- Axle for the small flip cap on a battery's vent plug. Datum: outer face of the first ear.
- Two ABS ears, each 2.5 mm thick with a 2.1 mm hole, 14.5 mm over their outer faces.
- Between them turns the cap's knuckle, 9.1 mm long with a 2.2 mm bore.
- The pin goes in from one side, must not work loose, and must leave the cap free to turn.
- Load: up to 20 N across the pin as the cap is pulled open.
- Acid mist for 15 years.
- 20,000 a year.

Steel would corrode in the acid mist, and the load does not need it. Across two shear planes of a 2 mm pin, 20 N gives 20 / (2 x 3.14) = 3.2 MPa, so ABS is enough. It also cements to the ABS ears.

The shank is 2 mm across: 0.05 mm a side in the ears and 0.1 mm in the knuckle, so the cap turns on the pin. At 14.5 mm it ends flush with the far ear.

A head, 3.5 mm across and 1 mm thick, stops the pin at the right depth. It also gives the cement a face to hold that is well away from the knuckle. The tip is rounded by 0.4 mm, to find the second ear's hole.

CAD program (FreeCAD, mm):

```python
"""Hinge pin. Origin under the head."""

import FreeCAD as App
import Part
from FreeCAD import Vector

EAR_X = 6
EAR_T = 2.5
PIN_HEAD_D, PIN_HEAD_H = 3.5, 1
PIN_D = 2
PIN_L = 2 * EAR_X + EAR_T


def rims(shape, z):
    """The circular edges that lie at height z."""
    return [e for e in shape.Edges if isinstance(e.Curve, Part.Circle) and abs(e.CenterOfMass.z - z) < 0.01]


head = Part.makeCylinder(PIN_HEAD_D / 2, PIN_HEAD_H, Vector(0, 0, -PIN_HEAD_H))
shank = Part.makeCylinder(PIN_D / 2, PIN_L)
pin = head.fuse(shank).removeSplitter()
pin = pin.makeFillet(0.4, rims(pin, -PIN_HEAD_H) + rims(pin, PIN_L))

result = pin
Part.show(result)
```
